Near its mouth, a hot turning drum runs on small rollers inside a fixed cylindrical shell. I need the part in the shell that carries them. All radii are from the drum's axis. The shell's inside is 333.8 mm. The drum's running hoop is 306.1 mm cold, grows about 0.7 mm, and reaches partly into your depth; the lagged drum, 305 mm, is lowered through.

Two rollers sit 40 degrees either side of the low point at 317.1 mm, a third opposite the low point at 321.1 mm. Each turns on an eccentric sleeve, held by an M5 x 25 screw along the drum's axis. The screw lies 1.2 mm round from the roller's centre, anticlockwise seen from the mouth. Sleeve, roller and washer take 17 mm of its length.

Expect 600 N outward on each lower roller. Water that gets into the shell must be able to run past at the low point. Two 6 mm thick arms are welded to the back face. 200 a year.

The space is a narrow band between drum and shell, so a flat ring fills it. Its outside radius is 333.6 mm, 0.2 under the shell for welding. The bore's radius is 311 mm: 4.9 clear of the cold hoop, over 4 when hot, and 6 clear of the lagging as the drum is lowered in.

The screws leave 25 - 17 = 8 mm for thread, so the ring is 8 mm thick and the M5 threads use all of it. The lower two holes come within 3.6 mm of the bore. The roller load pushes outward, where the metal is wider and the shell backs it up.

At the low point a notch of 8 mm radius in the outer edge lets water pass along the shell's wall. Without it the ring would be a dam.

I take 304, laser-cut flat, then drilled and tapped. The three holes set the rollers' places only roughly; the eccentric sleeves do the fine setting.

The part in CadQuery (millimetres):

```python
"""Cradle ring."""

import math

import cadquery as cq

SKIN = 1.2
SHELL_R = 335
SHELL_IN = SHELL_R - SKIN
NOTCH_R = 8
CRADLE_T, CRADLE_BORE = 8, 311
ROLLER_D = 22
ECCENTRIC = 1.2
ROLLER_GAPS = {90: 4, 230: 0, 310: 0}  # by angle: the drum lies on two rollers, and the third leaves it room to grow when hot
DRUM_R = 297
DRUM_T = 3
DRUM_OUT = DRUM_R + DRUM_T
TRACK_R = DRUM_OUT + 0.1
TRACK_T = 6
ROLLER_R = TRACK_R + TRACK_T + ROLLER_D / 2
ROLLER_HOLES = [
    (
        (ROLLER_R + gap) * math.cos(math.radians(angle)) - ECCENTRIC * math.sin(math.radians(angle)),
        (ROLLER_R + gap) * math.sin(math.radians(angle)) + ECCENTRIC * math.cos(math.radians(angle)),
    )
    for angle, gap in ROLLER_GAPS.items()
]

notch = cq.Workplane("XY").center(0, -SHELL_IN).circle(NOTCH_R).extrude(CRADLE_T)

result = (
    cq.Workplane("XY")
    .circle(SHELL_IN - 0.2)
    .circle(CRADLE_BORE)
    .pushPoints(ROLLER_HOLES)
    .circle(5 / 2)
    .extrude(CRADLE_T)
    .cut(notch)
)
```
